When a rubber track runs slack, its top run sags and its inner lugs would scrape along the aluminium frame inside the loop. This part carries them instead, at up to 1.2 m/s, in grit and rain; the run weighs about 20 N and rests on two such parts, one on each outer face of the frame.

Heights are from the ground and lengths from the frame's datum, rearward. With the top run straight, the lug tips pass at 298 mm, and the frame's top edge lies at 294. A taut belt carries about 200 N. M5 threads in the frame stand at −150 and 100, both 286 high. M8 screw heads or nuts, up to 15 mm across, sit at −30 and 210, 277 high, and a spanner opening ends at 277. The track turns down beyond −390 and 275. The year's need is 480.

Acetal slides on rubber without lubrication, doesn't rust, and wears in place of the belt. With 10 N on each skid, strength isn't the question, so a flat strip laser-cut from 6 mm plate is enough.

The top edge lies at 297 mm: 1 mm under the lugs of a straight run, and 3 mm above the frame, so a sagging belt meets plastic first. Even a taut belt rests on it: with 200 N in the belt, the free run of 665 mm would sag by 20 × 665 / (8 × 200) = 8 mm. At a friction coefficient of 0.5 this costs up to 10 N of drag per track, a twentieth of the belt's tension. The strip is 445 mm long, from −250 to 195. Over its last 45 mm each end slopes down by 9 mm, with a 60 mm radius at the crest, so that a hanging lug rides up instead of butting against it. This works in both driving directions.

The lower edge at 278 mm leaves the spanner opening free, and a notch up to 287 mm clears the M8 head at −30; the strip ends short of the one at 210. Two 5.5 mm holes take the M5 screws, whose heads stay below the sliding edge.

CAD program (CadQuery, mm):

```python
"""Belt skid."""

import cadquery as cq

CLEAR = {2: 2.4, 3: 3.4, 4: 4.5, 5: 5.5, 6: 6.6, 8: 9, 10: 11, 12: 13, 16: 16.5, 22: 22.5}
BELT_T = 11
CLEAT_H = 20
LUG_H = 14
WHEEL_R = 52
ROAD_Z = CLEAT_H + BELT_T + WHEEL_R
MID_ROAD = (0, ROAD_Z)
IDLER = (-392, 260)
ARM_REACH = 100  # suspension pivots, from which the places of the M8 screws follow
ARM_EYE = (70, 17)
TENSION_Y = -220
TENSION_T = 16
SPANNER_WINDOW = (TENSION_Y + TENSION_T / 2, TENSION_Y + TENSION_T / 2 + 16, 216, 277)  # a spanner swings 70 degrees in it
SKID_T, SKID_TOP, SKID_SCREWS = 6, IDLER[1] + WHEEL_R - LUG_H - 1, [(-150, 286), (100, 286)]

front, rear, low, bolt = -250, 195, SPANNER_WINDOW[3] + 1, MID_ROAD[0] - ARM_REACH + ARM_EYE[0]
outline = [(front, low), (bolt - 20, low), (bolt - 9, low + 9), (bolt + 9, low + 9), (bolt + 20, low), (rear, low),
           (rear, low + 10), (rear - 45, SKID_TOP), (front + 45, SKID_TOP), (front, low + 10)]
notch = cq.selectors.BoxSelector((-SKID_T, bolt - 21, low - 1), (SKID_T, bolt + 21, low + 10))

result = (
    cq.Workplane("YZ")
    .polyline(outline).close()
    .pushPoints(SKID_SCREWS).circle(CLEAR[5] / 2)
    .extrude(SKID_T / 2, both=True)
    .edges("|X").edges(notch).fillet(3)
    .edges("|X and >Z").fillet(60)
    .edges("|X and (<Y or >Y)").fillet(2)
)
```
